Design the base that carries a tilting nozzle mast on an underwater robot. Datum: x = 0 on the robot's centreline, y = 0 under the tilt axis, rearward positive. The axis is 31.5 mm above the base's top face.

- Support: only the front face of a welded steel cross tube, at y = 52.
- Two bearing blocks stand on a 1.5 mm cover plate, 164 mm wide with its front edge at y = −59, and are screwed down through it by M5 screws at x = ±46, y = ±31.
- Two limit switches: M3 screws at x = 32 and 43, y = ±47.
- A chain on a 19-tooth wheel, 66 mm across with its chain and 13.4 mm wide, runs down through the base at x = 0.
- Three cables of 3 to 5 mm pass at x = 68, y = 33. Their plugs are already fitted and too big for a small hole.
- A gearmotor's hanger is welded below at x = −24.
- Tipping load: up to 50 N·m rearward.
- Fresh water; 60 a year.

Everything here fastens to one flat face that hangs from one edge, so a plate is enough: 304, 6 mm thick, laser cut and welded to the cross tube along its full 178 mm width. At 6 mm it also gives the M5 screws more than one diameter of thread, so no nuts are needed underneath.

The chain wheel dips below the top face, so the chain gets a slot of 84 × 26 mm. The cables get a 14 mm hole with a 7 mm slot out to the side edge. They are laid in sideways with their plugs on.

The weakest section runs through the cable slot, the chain slot and the rear M5 holes, where about 114 mm of width remains. There 50 N·m gives 50,000 / (114 × 6² / 6) = 73 MPa, which 304 bears easily. The front corners are rounded to 10 mm.

The part in build123d (millimetres):

```python
"""Mast shelf. Here y counts from the robot's middle, so the tilt axis is over y = -305; z = 0 is the underside."""

from build123d import *

SEAM = 228
TOP_TUBE = (50, 30)
SHELF = 6
MAST_Y = -305
LEG_IN = 22
BLOCK_IN = 40
BLOCK_THICKNESS = 12
BLOCK_SCREW = 31
SWITCH_OFFSET = 47
SWITCH_GAP = 2
SWITCH_FACE = LEG_IN + SWITCH_GAP
SWITCH_SCREWS_X = (SWITCH_FACE + 8, SWITCH_FACE + 19)
LEAD_HOLE, LEAD_HOLE_DIAMETER, LEAD_SLOT = (68, MAST_Y + 33), 14, 7
MAST_PLATE_HALF = 82
MAST_PLATE_FRONT = -364
CHAIN_SLOT = (MAST_Y + 3, 26, 84)


def outline(*corners):
    """A face through corners (x, y); a third number rounds that corner."""
    with BuildSketch() as sketch:
        Polygon(*[corner[:2] for corner in corners])
        for x, y, radius in [corner for corner in corners if len(corner) > 2]:
            fillet(sketch.vertices().sort_by_distance((x, y, 0))[0], radius)
    return sketch.sketch


def mirrored(*corners):
    """The corners of the right half, and then those of the left."""
    return [*corners, *[(-corner[0], *corner[1:]) for corner in corners[::-1]]]


def block_screws():
    return [(i * (BLOCK_IN + BLOCK_THICKNESS / 2), MAST_Y + j * BLOCK_SCREW) for i in (1, -1) for j in (-1, 1)]


def switch_screws():
    return [(x, MAST_Y + k * SWITCH_OFFSET) for k in (-1, 1) for x in SWITCH_SCREWS_X]


def lead_way():
    """The three cables are laid in from the side, with their plugs on."""
    with BuildSketch() as sketch:
        with Locations(LEAD_HOLE):
            Circle(LEAD_HOLE_DIAMETER / 2)
            Rectangle(MAST_PLATE_HALF, LEAD_SLOT, align=(Align.MIN, Align.CENTER))
    return sketch.sketch


def shelf_taps():
    return [(*spot, 5) for spot in block_screws()] + [(*spot, 3) for spot in switch_screws()]


rear = -SEAM - TOP_TUBE[0] / 2
with BuildPart() as shelf:
    with BuildSketch():
        add(outline(*mirrored((MAST_PLATE_HALF + 7, MAST_PLATE_FRONT - 7, 10), (MAST_PLATE_HALF + 7, rear))))
        with Locations((0, CHAIN_SLOT[0])):
            SlotOverall(CHAIN_SLOT[2], CHAIN_SLOT[1], 90, mode=Mode.SUBTRACT)
        add(lead_way(), mode=Mode.SUBTRACT)
    extrude(amount=SHELF)
    for x, y, diameter in shelf_taps():
        with Locations((x, y)):
            Hole(diameter / 2)

result = shelf.part
```
